- Stops a battery pack from rattling up and down inside a tracked robot.
- Pack: 160 × 100 × 68 mm, 2.2 kg, with 3 mm corner radii and a flat top and bottom. There are two packs in a robot.
- Above each pack is a flat aluminium tray, with a gap of 4.0 mm.
- Below each pack is a flat aluminium hatch, with a gap of 4.3 mm. A close-fitting frame surrounds the pack there.
- The hatch comes away with the packs on it when they are changed, and nothing may fall out.
- Motion: stairs and rubble, with shocks of perhaps 5 g.
- One part should suit all four gaps; 80 a year.

The gaps differ by only 0.3 mm, so a soft pad can serve above and below. I take 6 mm foam. It is squeezed to 4.0 mm above the pack and 4.3 mm below, roughly a third, so it stays in contact when the pack moves or the sheet parts vary.

The pad is 150 × 90 mm, 5 mm inside the pack's outline all round. That keeps it clear of the surrounding frame and gives it room to spread when pressed. The area is large for the load: 2.2 kg at 5 g is 108 N over 13,500 mm², or 8 kPa.

Self-adhesive sheet holds the pad to the tray or hatch, so it stays in place while a pack is changed. A laser cuts it without tooling, and the 5 mm corners leave no points to peel.

The part in build123d (millimetres):

```python
"""Battery pad."""

from build123d import *

PACK = (160, 100, 68)
PAD_T = 6


def rounded(points, r, inset=0.0):
    """A convex outline with round corners, moved inward by inset."""
    with BuildSketch(mode=Mode.PRIVATE) as outline:
        Polygon(*points[::1 if sum(a[0] * b[1] - a[1] * b[0] for a, b in zip(points, [*points[1:], points[0]])) > 0 else -1], align=None)
        if inset:
            offset(amount=-inset, kind=Kind.INTERSECTION)
        fillet(outline.vertices(), r)
    return outline.sketch


def oblong(x0, x1, y0, y1, r):
    return rounded([(x0, y0), (x1, y0), (x1, y1), (x0, y1)], r)


with BuildPart() as pad:
    extrude(oblong(5 - PACK[0] / 2, PACK[0] / 2 - 5, 5 - PACK[1] / 2, PACK[1] / 2 - 5, 5), PAD_T)

result = pad.part
```
